This board closes the rear of a shallow, divided drawer and holds the bought clip that keeps the drawer on its guide, pulling down with about 110 N when the drawer is fully open with 5 kg inside. From the drawer's middle and the sides' lower edge, the sides are 112 mm high with inner faces 542 mm apart and housings 6 mm deep and 12.2 mm wide; the bottom passes beneath with its upper face at 25 mm; and two dividers, 6 mm thick and 75 mm high, arrive at the middle and 235 mm to the right, reaching 4 mm past the board's inner face. The clip has 8 mm pegs, 7 mm long, 10 mm each side of the middle and screws at 23 mm, all at a height of 46 mm, and a 3 mm screw comes up through the bottom at 40 mm to the right; 400 a year, for bedrooms.

Plywood 12 mm thick fits the sides' housings and stays flat, so the board is sawn from sheet, grooved on the router and bored in a jig.

It is 554 mm long, to the floors of both housings, and 77 mm high. It rests on the bottom and ends 10 mm below the sides' top edges, which lets air out as the drawer shuts.

The dividers enter two upright grooves, 6.2 mm wide and 4 mm deep, cut right through from top to bottom so that the router needs no stopped ends.

The clip's pegs carry its 110 N, at about 1 N/mm² on the wood, and the screws only hold it on. The peg holes are 7.5 mm deep and leave 4.5 mm of wood. They lie almost 3 mm to each side of the middle groove, so the two do not break into each other. One pilot hole in the lower edge takes the screw from below.

The model, in CadQuery:

```python
"""Centre back."""

import cadquery as cq

DEPTH = 508
FIT = 0.2  # room in a glued groove
GAP = 2  # round fronts and doors
SHEET_T = 6  # dividers, dust panels and the runners' tenons
FACE_Y, FACE_T = -202, 32  # front of posts, rails and stiles
CENTRE_BAY = 586
FRONT_Y = FACE_Y + FACE_T  # back of shut fronts and doors
BACK_T = 4
BACK_Y = DEPTH / 2 - BACK_T
FRAME_D = BACK_Y - FRONT_Y
CHANNEL_W = 40
CLIP_SCREW_X = 23
CLIP_SCREW_Z = 46
PEG_X, PEG_D, PEG_L = 10, 8, 7
STOP_W = 40
STOP_X = (CHANNEL_W + STOP_W) / 2
SIDE_T = 12
SIDE_INSET = 8
SIDE_TAIL = 10
BOX_L = FRAME_D - SIDE_TAIL - GAP  # to the outside of the drawer's back
BOTTOM_Z, BOTTOM_T, GROOVE, BACK_DROP = 21, 4, 6, 10
FLOOR_Z = BOTTOM_Z + BOTTOM_T
DIVIDER_X = (0, 235)
DIVIDER_GROOVE = 4
WIDTH, SIDE = CENTRE_BAY - 2 * GAP, 112  # the front's width; the sides' height
PILOT = 2.1
CLIP_PILOT = 2.5  # for 3.5 mm screws


def side_x(width):
    """The middle of a drawer's right side."""
    return width / 2 - SIDE_INSET - SIDE_T / 2


height, inside = SIDE - BACK_DROP - FLOOR_Z, BOX_L - SIDE_T
back = cq.Workplane("XY", origin=(0, inside + SIDE_T / 2, FLOOR_Z)).box(
    2 * (side_x(WIDTH) - SIDE_T / 2 + GROOVE), SIDE_T, height, centered=(True, True, False)
)

# Grooves for the dividers
back = (
    back.copyWorkplane(cq.Workplane("XZ", origin=(0, inside, FLOOR_Z + height / 2)))
    .pushPoints([(x, 0) for x in DIVIDER_X])
    .rect(SHEET_T + FIT, height)
    .cutBlind(-DIVIDER_GROOVE)
)

# For the clip's pegs and screws
for x, d, depth in ((PEG_X, PEG_D + 0.1, PEG_L + 0.5), (CLIP_SCREW_X, CLIP_PILOT, 9.5)):
    back = (
        back.copyWorkplane(cq.Workplane("XZ", origin=(0, BOX_L, CLIP_SCREW_Z)))
        .pushPoints([(-x, 0), (x, 0)])
        .circle(d / 2)
        .cutBlind(depth)
    )

# The stop block's screw goes up through the block and the bottom into the drawer's back
back = (
    back.copyWorkplane(cq.Workplane("XY", origin=(STOP_X, BOX_L - SIDE_T / 2, FLOOR_Z)))
    .circle(PILOT / 2)
    .cutBlind(15)
)

result = back
```
